- Covers the rear half of a robot's lift drive, and must slide off rearward with the linkage in place.
- Datum: robot centre on the floor, x rearward.
- It stands on a plate with its top at z 194 and M4 threads at (30, ±166) and (125, ±166).
- The lower shell's rim ends at z 185. Inside, it has a 262 mm radius and flat sides at y ±225, blended by a 97 mm radius. The cover must lap into it.
- A matching front half meets it at x = 0.
- The lift's rails and carriages reach x 182. Below z 250 its arms stay inside y ±169. Pin heads there reach y ±177, no lower than z 235.
- The screw's nut reaches x 189, and its tail block stands at x 192 to 205. Both lie within y ±24, up to z 281 with their cover.
- Must not feed a fire.
- 1,500 a year.

The shape is a low deck with a well for the linkage and a hump over the tail block. At this volume it is one injection moulding in flame-retardant PC-ABS, with 3 mm walls.

The deck lies at z 227, 8 mm under the pin heads. The well is 172 mm to each side and 184 mm long, and the hump behind it rises to z 292. The lower rim starts at z 181, so it laps 4 mm into the shell.

A notch, 60 mm wide at its top and open below, lets the well's end wall pass over the tail block as the cover slides off. Its sides lean by 3°, so that the mould's halves shut on a slope and need no slide.

Four tabs on the well's floor take the M4 screws. Their holes are 5 mm, because shrinkage scatters by up to 0.9 mm between the furthest ones.

CAD program (build123d, mm):

```python
"""Rear cover."""

import functools
import math
from build123d import *

BASE_R, BASE_HALF_W, BASE_BLEND = 265, 228, 100
WALL, INSIDE_R = 3, 1.5  # of all mouldings
SHUT_DRAFT, LIP_W = 3, 2.5  # a lip behind each upright edge grows at this angle, so that the mould's halves shut on a slope there
MOULDING_CLEAR = 5  # for the M4 screws of shells and covers, whose shrinkage scatters by 0.9 between the furthest
SHELL_DRAFT = 1
SEAM = 1
EDGE_DRAFT = 0.6
COVER_LOW, COVER_DECK, COVER_TOP, COVER_INSET, COVER_DRAFT, COVER_EDGE = 181, 227, 292, 3.4, 1.5, 6
HUMP_X, HUMP_CORNER = 185, 10
WELL_X, WELL_Y, WELL_CORNER = 184, 172, 16
REAR_NOTCH = (-30, 30)
NOTCH_TOP = 284
COVER_TAB_W, COVER_SCREWS = 13, [(end * x, side * 166) for end in (1, -1) for x in (30, 125) for side in (1, -1)]


def tan(angle):
    return math.tan(math.radians(angle))


ROD_TOP = 182
TOP_PLATE_T = 6
LIFT_BASE_Z = ROD_TOP + TOP_PLATE_T
LIFT_BASE_T = 6
LIFT_FLOOR = LIFT_BASE_Z + LIFT_BASE_T
Z = Vector(0, 0, 1)


def outline(points, plane=Plane.XY):
    """A polygon in which a point's third number is a corner radius."""
    with BuildSketch(plane) as sketch:
        with BuildLine():
            Polyline([p[:2] for p in points], close=True)
        make_face()
        for point in points:
            if len(point) == 3:
                fillet(sketch.vertices().sort_by_distance((*point[:2], 0))[0], point[2])
    return sketch.sketch


def drafted(sketch, wide, narrow, angle):
    """The sketch at the height wide, drawn in by the draft angle toward the height narrow."""
    with BuildPart() as body:
        extrude(sketch, abs(narrow - wide), dir=Z, taper=angle)
    return Pos(0, 0, wide) * (body.part if narrow > wide else body.part.mirror(Plane.XY))


def plan(inset, side_inset=None):
    """The base's outline, drawn in by inset; its flat sides by side_inset, if that is given."""
    with BuildSketch() as sketch:
        Circle(BASE_R - inset)
        Rectangle(3 * BASE_R, 2 * (BASE_HALF_W - (inset if side_inset is None else side_inset)), mode=Mode.INTERSECT)
        fillet([v for v in sketch.vertices() if abs(v.Y) > 1], BASE_BLEND - inset)
    return sketch.sketch


@functools.cache
def cover_body(inset):
    """The cover without its well: a low deck with a hump at each end."""
    with BuildSketch() as hump_plan:
        Circle(BASE_R - COVER_INSET - inset)
        with Locations((HUMP_X + inset, 0)):
            Rectangle(BASE_R, 2 * BASE_R, align=(Align.MIN, Align.CENTER), mode=Mode.INTERSECT)
        fillet([v for v in hump_plan.vertices() if abs(v.Y) > 1], HUMP_CORNER - inset)
    with BuildPart() as hump:
        add(drafted(hump_plan.sketch, COVER_LOW, COVER_TOP - inset, COVER_DRAFT))
        fillet(hump.edges().group_by(Axis.Z)[-1], COVER_EDGE - inset)
    with BuildPart() as body:
        add(drafted(plan(COVER_INSET + inset), COVER_LOW, COVER_DECK - inset, COVER_DRAFT))
        fillet(body.edges().group_by(Axis.Z)[-1], COVER_EDGE - inset)
        add(hump.part)
        add(hump.part, rotation=(0, 0, 180))
    return body.part


def well(grow, draft=SHELL_DRAFT):
    """The hollow in which the linkage lies."""
    top = COVER_DECK + 1 - grow / 2
    grow += (top - LIFT_FLOOR) * tan(draft)
    with BuildSketch() as sketch:
        RectangleRounded(2 * (WELL_X + grow), 2 * (WELL_Y + grow), WELL_CORNER + grow)
    return drafted(sketch.sketch, top, LIFT_FLOOR, draft)


def cover_notch(left, right):
    """Its sides lean, because the mould's halves shut along them."""
    spread = (NOTCH_TOP - COVER_LOW) * tan(SHUT_DRAFT)
    with BuildSketch() as foot:
        with Locations((WELL_X + WALL, (left + right) / 2)):
            Rectangle(4 * WALL + 2 * spread, right - left + 2 * spread)
    return drafted(foot.sketch, COVER_LOW, NOTCH_TOP, SHUT_DRAFT)


def cover_seam(grow):
    """All that lies in front of the seam, where the front half is."""
    seam, lean = SEAM / 2 + grow, (COVER_TOP - COVER_LOW) * tan(EDGE_DRAFT)
    with BuildPart() as behind:
        extrude(outline([(-BASE_R, COVER_LOW), (seam, COVER_LOW), (seam + lean, COVER_TOP), (-BASE_R, COVER_TOP)], Plane.XZ), BASE_R, both=True)
    return behind.part


@functools.cache
def cover_room():
    ceiling = COVER_DECK - WALL
    with BuildPart() as steep:
        add(drafted(plan(COVER_INSET + WALL), COVER_LOW, ceiling, SHUT_DRAFT))
        add(well(WALL, SHUT_DRAFT), mode=Mode.SUBTRACT)
    with BuildPart() as seam_lip:
        add(cover_seam(LIP_W))
        add(steep.part, mode=Mode.SUBTRACT)
    with BuildPart() as room:
        add(cover_body(WALL))
        add(well(WALL), mode=Mode.SUBTRACT)
        rim = room.edges().filter_by_position(Axis.Z, ceiling - 0.01, ceiling + 0.01)
        fillet([e for e in rim if abs(e.center().X) < WELL_X + WALL + 1 and abs(e.center().Y) < WELL_Y + WALL + 1], INSIDE_R)
        add(seam_lip.part, mode=Mode.SUBTRACT)
    return room.part


notch = REAR_NOTCH

screws = COVER_SCREWS[:4]
with BuildPart() as cover:
    add(cover_body(0))
    add(cover_room(), mode=Mode.SUBTRACT)
    add(well(0), mode=Mode.SUBTRACT)
    add(cover_notch(*notch), mode=Mode.SUBTRACT)
    add(cover_seam(0), mode=Mode.SUBTRACT)
    with BuildSketch(Plane.XY.offset(LIFT_FLOOR)):  # screw tabs on the well's floor
        for x, y in screws:
            SlotCenterPoint((x, math.copysign(WELL_Y, y)), (x, y), COVER_TAB_W)
        Rectangle(2 * WELL_X, 2 * WELL_Y + WALL, mode=Mode.INTERSECT)
        with Locations(*screws):
            Circle(MOULDING_CLEAR / 2, mode=Mode.SUBTRACT)
    extrude(amount=WALL)

result = cover.part
```
